On our crimping machine a woven tape, 12 mm wide, comes round a post and hangs down beside the work. Design the block on the front of that post, which backs the hanging tape and gives the operator a setting nest on its top.

Measure x from the post's left edge, y from its front face (negative toward the operator) and z from the base. The post has M6 threads, 13 mm deep, at x 7 and 22, z 38 and 64. The tape hangs with its inner face at x 33. Its upper edge is at z 77, and it reaches forward to y -22.5. In the setting nest a 5 mm locating pin stands at x 6, y -5. A screw head below reaches z 17; it is tightened before the block goes on.

Only hand forces act. One block is needed.

A plain milled C45 block does this: 33 mm wide, 32 mm deep and 50 mm high. Its right side lies at x 33, just where the tape hangs, and reaches 9.5 mm further forward than the tape does. Its top, at z 78, stands 1 mm above the tape's edge. The underside is at z 28, which leaves 11 mm over the screw head below.

Four 6.6 mm holes run straight through from the front for long M6 screws into the post, so the block comes off without disturbing the post. The edges that run front to back have 0.5 mm chamfers.

On top, a 4.98 mm hole, 7.5 mm deep, holds the locating pin by its press. A 10 x 7 mm pocket, 4 mm deep, and two 3 mm holes complete the setting nest.

CAD program (build123d, mm):

```python
"""Clamp block. x and y are as in the brief; z starts at the block's underside, 28 mm above the base."""

from build123d import *

CLEAR = {3: 3.4, 4: 4.5, 5: 5.5, 6: 6.6, 8: 9}  # ISO 273 clearance holes
HEAD = {3: 5.5, 4: 7, 5: 8.5, 6: 10, 8: 13}  # ISO 4762 heads
DOWEL = 5
GRIP = 0.02
DOWEL_TIGHT = DOWEL - GRIP
LEAD_IN = 0.5
DOWN = (0, 0, -1)
AWAY = (0, 1, 0)


def corners(a, b, centre=(0, 0)):
    """Four places, a by b apart."""
    return [(centre[0] + i * a / 2, centre[1] + j * b / 2) for i in (-1, 1) for j in (-1, 1)]


CHEEK_L = 33
CHEEK_T = 32
CHEEK_H = 50
CHEEK_SCREWS = corners(15, 26, (14.5, 23))
CHEEK_PIN, CHEEK_POCKET, CHEEK_POCKET_DEPTH, CHEEK_HOLES = (6, -5), (16, -7), 4, [(8, -19), (24, -19)]


def at_y(y, places):
    return [(x, y, z) for x, z in places]


def at_z(z, places):
    return [(x, y, z) for x, y in places]


def slab(x, y, z, mode=Mode.ADD):
    """A box between two values on each axis."""
    with Locations((sum(x) / 2, sum(y) / 2, sum(z) / 2)):
        Box(abs(x[1] - x[0]), abs(y[1] - y[0]), abs(z[1] - z[0]), mode=mode)


def holes(mouths, way, d, depth, lead_in=0):
    """Holes drilled along way from these mouths."""
    start = (Align.CENTER, Align.CENTER, Align.MIN)
    with Locations(*[Plane(mouth, z_dir=way) for mouth in mouths]):
        Cylinder(d / 2, depth, align=start, mode=Mode.SUBTRACT)
        if lead_in:
            Cone(d / 2 + lead_in, d / 2, lead_in, align=start, mode=Mode.SUBTRACT)


def screw_holes(mouths, way, size, depth, sunk=0):
    """Clearance holes, counterbored for the head if sunk."""
    holes(mouths, way, CLEAR[size], depth)
    if sunk:
        holes(mouths, way, HEAD[size] + 1, sunk)


with BuildPart() as block:
    slab((0, CHEEK_L), (-CHEEK_T, 0), (0, CHEEK_H))
    chamfer(block.edges().filter_by(Axis.Y), LEAD_IN)
    screw_holes(at_y(-CHEEK_T, CHEEK_SCREWS), AWAY, 6, CHEEK_T)
    holes(at_z(CHEEK_H, [CHEEK_PIN]), DOWN, DOWEL_TIGHT, 7.5, LEAD_IN)
    holes(at_z(CHEEK_H, CHEEK_HOLES), DOWN, 3, 7)
    with BuildSketch(Plane.XY.offset(CHEEK_H)):
        with Locations(CHEEK_POCKET):
            RectangleRounded(10, 7, 2.5)
    extrude(amount=-CHEEK_POCKET_DEPTH, mode=Mode.SUBTRACT)

result = block.part
```
